Design the distance piece between the two ball bearings inside a track roller. The bearings' inner rings are 30 mm in bore and 40.5 mm over their shoulders, and their facing sides must stay 92 mm apart, the same as the shoulders in the roller. The roller turns round your part with a 42 mm bore; the part itself stands still on a 29.98 mm pin.

An M16 bolt clamps the whole stack with up to 80 kN. The pin is pushed in last, when the roller is already in the frame and the loose spacer has dropped inside it. The pin's tip has a 2 mm chamfer. The space is sealed and greased. Ten go into each machine, 1,200 a year.

Length is what matters here: if the piece were shorter than the roller's shoulders are apart, the clamp would load the balls sideways. So I take precision tube in S355 and face it to length on the lathe, leaving the inside and outside as drawn.

The outside is 40 mm, which bears on nearly the whole inner ring and lies 1 mm inside the roller's bore. The bore is 31 mm, an easy slide over the pin. Even pushed fully to one side on the pin, the spacer keeps about 0.5 mm from the turning roller.

Loose in the roller it can drop only 1 mm. The pin's chamfered tip, 26 mm across, still enters and lifts it. The ring section is 502 mm², so the full clamp gives 80,000 / 502 = 160 MPa, under half of the steel's yield.

That stress also shortens the piece, by 160 / 210,000 x 92 = 0.07 mm. At a plain 92 mm, the clamped inner rings would thus stand 0.07 mm too close together and the balls would be loaded sideways. So the piece is 92.1 mm long, faced to between 92.07 and 92.12 mm, which leaves 92.00 to 92.05 mm under the full clamp.

The model, in FreeCAD:

```python
"""Roller spacer."""

import FreeCAD as App
import Part
from FreeCAD import Vector

ROLLER_HALF = 86
RECESS_DEEP = 8
SEAT_DEEP = 32
SPACER_D = 40
SPACER_BORE = 31
CLAMP_EXTRA = 0.1  # the full clamp takes 0.07 of it; face the length to 92.07 to 92.12

ROLLER_HUB = ROLLER_HALF - RECESS_DEEP
outer = SPACER_D
inner = SPACER_BORE
length = 2 * (ROLLER_HUB - SEAT_DEEP) + CLAMP_EXTRA

body = Part.makeCylinder(outer / 2, length)
bore = Part.makeCylinder(inner / 2, length + 2, Vector(0, 0, -1))

result = body.cut(bore)
Part.show(result)
```
